- Middle section of the air receiver that is also the frame of a screw compressor. 600 a year.
- Datum: its middle, on the axis; x right, y back, z up. All sizes in mm.
- Two Ø500 dished heads close its ends. Each is 150 deep and holds 20 litres; the receiver needs at least 280.
- Wet air at 16 bar, 24 bar on test.
- Machine: 440 kg dry, on feet at x = −423 and 453. Deck saddles, 6 thick, stand on top at x = −692, 43 and 722.
- At x = −306: level air sockets, bore 24.6, meeting the shell at z = 183 in front and behind; safety valve socket on top, spigot Ø25.
- Gauge socket: x = −145, behind, 20° above the axis, spigot Ø18.
- Drain elbow: x = −699, underneath, bore 18.9.
- Machine length is limited to 2,100, including a plug 59 long on the left head.

The saddles set the length, not the storage. The right one ends at x = 725, and a 1,490 mm shell puts the head's weld 20 mm beyond it. The shell then holds 281 litres, 321 with the heads, and the receiver is 1,849 mm long over its plug.

I roll it from 5 mm P355 plate, a weldable pressure vessel steel. Hoop stress on test is 2.4 × 245 / 5 = 118 MPa, a third of yield. The rest is for the welded seam, the holes and rust from the wet air.

The valve and gauge holes are 25.5 and 18.5 mm, so each spigot drops in with 0.5 mm of play and centres its socket for welding. The two air holes are Ø20, drilled square to the shell 47° above the horizontal. They lie wholly inside the sockets' bores. The Ø18 drain hole is on the lowest line, where the water collects, and lies inside the elbow's bore.

CAD program (CadQuery, mm):

```python
"""Receiver shell, built about its own middle.

The places below, TANK_X to TANK_GAUGE_X, count from the machine's middle at floor level;
the shell's middle lies there at TANK_X, TANK_Z.
"""

import math
import cadquery as cq

G14 = 13.16
G12 = 20.96
TANK_R, TANK_WALL = 250, 5
TANK_X, TANK_Z = -15, 352
SHELL_L = 1490
PIPE_X = -321  # plane of the air pipes, the safety valve and the deck's windows
PORT_Z = 535
SOCKET = {G14: (22, 18), G12: (29, 25)}  # weld sockets: outside, spigot
SOCKET_HOLE = {thread: spigot + 0.5 for thread, (_, spigot) in SOCKET.items()}
DRAIN_X = -714
TANK_GAUGE_X = -160
TANK_GAUGE_RISE = 20

PORT_RISE = math.degrees(math.asin((PORT_Z - TANK_Z) / TANK_R))

# diameter, x, angle about the shell's axis from +y towards +z
RECEIVER_HOLES = [
    (20, PIPE_X, 180 - PORT_RISE),  # inlet in front
    (20, PIPE_X, PORT_RISE),  # outlet behind
    (SOCKET_HOLE[G12], PIPE_X, 90),
    (18, DRAIN_X, -90),
    (SOCKET_HOLE[G14], TANK_GAUGE_X, TANK_GAUGE_RISE),
]

result = (
    cq.Workplane("YZ", origin=(-SHELL_L / 2, 0, 0))
    .circle(TANK_R)
    .circle(TANK_R - TANK_WALL)
    .extrude(SHELL_L)
)

for d, x, angle in RECEIVER_HOLES:
    y, z = math.cos(math.radians(angle)), math.sin(math.radians(angle))
    mouth = cq.Plane(origin=(x - TANK_X, TANK_R * y, TANK_R * z), xDir=(1, 0, 0), normal=(0, y, z))
    result = result.cut(cq.Workplane(mouth).circle(d / 2).extrude(-3 * TANK_WALL))
```
